This part ties a dispensing robot's two side channels together and carries the bed of its table axis. x runs from the centre line, y back from the base's front edge.

- Channels below: M6 threads at x ±242, y 44, 198, 352 and 506. They must shift 0.3 mm each way for squaring.
- Bed above: M5 x 16 screws through its 6.5 mm floor at x ±20, y 124, 284 and 444; 4 mm dowels, 6 mm deep here, at (-20, 154) and (-20, 414). The bed has a slot along y for the first and a round hole for the second.
- A 56.4 mm square motor hangs through at (0, 537), its socket 6 mm further forward; a sensor lead drops at (17, 474).
- Tips of M4 screws may come through the bed at (0, 68) and (0, 80).
- Six rubber pads with M4 x 6 studs at x ±228, y 70, 300 and 545.
- Room: 525 mm wide, y 2 to 572.
- Load: 10 kg of work; 1,150 N along y when the table hits its stop.
- 1,200 a year.

Everything mates on two parallel faces, so a flat plate does the job: 6061-T6, laser-cut, with the holes then drilled, tapped and reamed in a jig so that bed and channels agree.

At 10 mm thick it gives the M5 screws 9.5 mm of thread, and the dowels their 6 mm. The dowels place the bed. When the table hits its stop, only the rear one backs up the screws, as the front one sits in a slot along y; alone it would press on the plate with 1,150 / (4 x 6) = 48 N/mm², which 6061-T6 bears easily. The channel holes are 6.6 mm, which is the 0.3 mm of shift each way. The plate ends at y = 571, 1 mm short of the channels and the end of the room: if it ended level with them, a channel shifted 0.3 mm forward would leave it 0.3 mm proud, and it would hold the rear panel off. The bed ends at 572 and would do the same, so its designer is asked to take 1 mm off its rear end.

A slot 64.4 mm wide, open to the rear, starts at y = 462. It clears the motor by 4 mm a side and also passes the sensor lead. Two 6.6 mm holes clear the screw tips.

Four windows of 130 x 150 mm between bed and channels take out 2.1 kg. They leave cross strips at the front, in the middle and at the rear. The sag under 10 kg at the front end of travel is to be measured.

The part in CadQuery (millimetres):

```python
"""Frame plate."""

import cadquery as cq

SIDES = (-1, 1)
CLEARANCE = {3: 3.4, 4: 4.5, 5: 5.5, 6: 6.6}
DOWEL_TIGHT = 3.98
PANEL = 2
BASE_DEPTH = 574
SHELL_END = BASE_DEPTH - PANEL
FRAME_X, FRAME_YS = 242, (44, 198, 352, 506)  # M6 screws into the channels
FRAME_T = 10
FRAME_HALF = 250
FRAME_FRONT = 30
FRAME_BACK = SHELL_END - 1  # clear of the rear panel, even with a channel shifted forward
FRAME_WINDOW, FRAME_WINDOW_X, FRAME_WINDOW_YS = (130, 150), 145, (150, 325)
FRAME_SCREWS = [(s * FRAME_X, y) for s in SIDES for y in FRAME_YS]
DECK_PADS = [(s * 228, y) for s in SIDES for y in (70, 300, 545)]
MOTOR_SIDE = 56.4
IDLER_SLOTS = (-17, -29)
Y_MID = 294
Y_SPAN = 486
BED_SCREWS = [(x, s * 20) for x in (-150, 10, 170) for s in SIDES]
BED_DOWELS = [(-120, -20), (140, -20)]


def under_bed(points):
    """Points of the Y axis' frame, in the base's."""
    return [(y, Y_MID - x) for x, y in points]


windows = (
    cq.Workplane("XY")
    .pushPoints([(s * FRAME_WINDOW_X, y) for s in SIDES for y in FRAME_WINDOW_YS])
    .rect(*FRAME_WINDOW)
    .extrude(FRAME_T)
    .edges("|Z")
    .fillet(20)
)

# open to the rear, for the Y motor and the home switch's lead
notch = (
    cq.Workplane("XY")
    .center(0, SHELL_END)
    .rect(MOTOR_SIDE + 8, 220)
    .extrude(FRAME_T)
    .edges("|Z")
    .fillet(8)
)

plate = (
    cq.Workplane("XY")
    .center(0, (FRAME_FRONT + FRAME_BACK) / 2)
    .rect(2 * FRAME_HALF, FRAME_BACK - FRAME_FRONT)
    .extrude(FRAME_T)
    .edges("|Z")
    .fillet(5)
    .cut(windows)
    .cut(notch)
)

plate = (
    plate.faces(">Z")
    .workplane(origin=(0, 0, 0))
    .pushPoints(FRAME_SCREWS)
    .hole(CLEARANCE[6])
    .pushPoints(under_bed([(Y_SPAN / 2 + x, 0) for x in IDLER_SLOTS]))
    .hole(CLEARANCE[6])  # room for the tips of the idler's screws
    .pushPoints(under_bed(BED_SCREWS))
    .hole(5)
    .pushPoints(DECK_PADS)
    .hole(4)
    .pushPoints(under_bed(BED_DOWELS))
    .hole(DOWEL_TIGHT)
)

result = plate
```
